The plywood top of a polished cherry chest of drawers shows its plies along the front and rear edges, each 1,208 mm long and 18 mm high, and a strip must cover each of them, 80 strips a year. Measured from the panel's underside, the strip runs from 0 to 18 mm, flush with both faces; at each end it meets an equally thick strip from the short edge in a 45° corner, and the finished edge may stand up to 6 mm beyond the panel. Hands, sleeves and vacuum cleaners knock it, it will be sanded and repolished over the years, and its moisture swings between 7 and 12%.

The strip has to look like the edge of a solid board, so it is cherry, sawn and planed to 4 x 18 mm and glued over the plies. Its grain runs lengthwise, the direction in which wood hardly moves. Over its height it swells only 18 × 5% × 0.0025 = 0.2 mm, little enough to stay nearly flush with the plywood.

Mitres at both ends make it 1,216 mm long outside and 1,208 mm at the glue face, so no end grain shows at the corners. The upper outer edge gets a 1.5 mm round against knocks. That leaves 2.5 mm of flat cherry before the glue line, so the rounding can be renewed without cutting into the face veneer.

The part in FreeCAD (millimetres):

```python
"""Long lipping. Mitred round the top, it covers the plies."""

import FreeCAD as App
import Part
from FreeCAD import Vector

TOP_W = 1216
TOP_T = 18
EASE = 1.5
LIPPING = 4

length = TOP_W

outline = Part.makePolygon(
    [
        Vector(0, -length / 2 + LIPPING, 0),
        Vector(LIPPING, -length / 2, 0),
        Vector(LIPPING, length / 2, 0),
        Vector(0, length / 2 - LIPPING, 0),
        Vector(0, -length / 2 + LIPPING, 0),
    ]
)
mitred = Part.Face(outline).extrude(Vector(0, 0, TOP_T))

lipping = Part.makeBox(LIPPING, length, TOP_T, Vector(0, -length / 2, 0))
eased = [
    edge
    for edge in lipping.Edges
    if edge.CenterOfMass.isEqual(Vector(LIPPING, 0, TOP_T), 1e-4)
]
lipping = lipping.makeFillet(EASE, eased).common(mitred)

result = lipping
Part.show(result)
```
